- A feeder trolley is pushed into a machine by hand. This part steers one of its two upright posts sideways and stops it at depth. A second one does the same, mirrored, at the other side.
- Datum: the axis of the docked post, 25 mm in diameter; x points outward, y the way the trolley goes in.
- The trolley may arrive up to 20 mm aside.
- Carrier: the flat underside of a bracket, from x 24 outward and y -255 to -13, with M8 threads at (38, -170) and (38, -35).
- Room: an air cylinder begins at x 52. The trolley's arm passes 37 mm below the bracket.
- Load: a push of 500 N against the stop; sliding steel contact, dry hall.
- 800 pieces a year, both hands together.

A flat plate does both jobs and serves both sides when turned over, so there is one part and no bend. It is laser cut from 10 mm S235, tumbled and zinc plated.

The guiding edge stands at x 13, which leaves the post 0.5 mm. Toward the entry it slopes away by 20 mm over 72 mm, about 16°, and a 20 mm radius blends the two. A hook closes the end 0.3 mm behind the docked post.

The outer edge is at x 49, 3 mm short of the cylinder. The plate's underside keeps 27 mm from the trolley's arm.

Under 500 N the section through the nearer screw hole is loaded most. The push acts 29 mm beside it and gives about 9 MPa.

CAD program (FreeCAD, mm):

```python
"""Dock guide. The trolley's post runs along its edge and stops in its hook.

The origin lies on the bracket's underside, 84 mm outward of the docked post's axis and 160 mm short of it."""

import math

import FreeCAD as App
import Part
from FreeCAD import Vector

UP = Vector(0, 0, 1)
THREAD = {2: (0.4, 2.4, 4.2, 3.8, 1.5), 3: (0.5, 3.4, 6.5, 5.5, 2.5), 4: (0.7, 4.5, 8, 7, 3), 5: (0.8, 5.5, 10, 8.5, 4), 6: (1, 6.6, 11, 10, 5), 8: (1.25, 9, 15, 13, 6), 10: (1.5, 11, 18, 16, 8)}


def outline(corners, z):
    """A face at height z through corners (u, v, radius)."""
    points = [Vector(u, v, z) for u, v, radius in corners]
    arcs = []
    for i, p in enumerate(points):
        radius = corners[i][2]
        a = (points[i - 1] - p).normalize()
        b = (points[(i + 1) % len(points)] - p).normalize()
        half = a.getAngle(b) / 2
        reach = radius / math.tan(half)
        middle = p + (a + b).normalize() * (radius / math.sin(half) - radius)
        arcs.append((p + a * reach, middle, p + b * reach))
    edges = []
    for i, (start, middle, end) in enumerate(arcs):
        edges.append(Part.Arc(start, middle, end).toShape())
        edges.append(Part.LineSegment(end, arcs[(i + 1) % len(arcs)][0]).toShape())
    return Part.Face(Part.Wire(edges))


LIFT_X = 354
LIFT_Y = -480
LEG_X = 270
REST_Y = -320
REST_D = 25
LEAD_IN = 20
LOCATING_Y = REST_Y - LIFT_Y
DOCK_T = 10
DOCK_SPOTS = [Vector(-46, y, -DOCK_T) for y in (-10, 125)]

edge, hook = LEG_X + REST_D / 2 + 0.5 - LIFT_X, LOCATING_Y + REST_D / 2 + 0.3
guide = outline([(edge + LEAD_IN, -92, 5), (-35, -92, 5), (-35, hook + 22, 5), (edge - 25, hook + 22, 5), (edge - 25, hook, 3), (edge, hook, 3), (edge, -20, 20)], -DOCK_T).extrude(UP * DOCK_T)
for spot in DOCK_SPOTS:
    guide = guide.cut(Part.makeCylinder(THREAD[8][1] / 2, DOCK_T, spot, UP))

result = guide
Part.show(result)
```
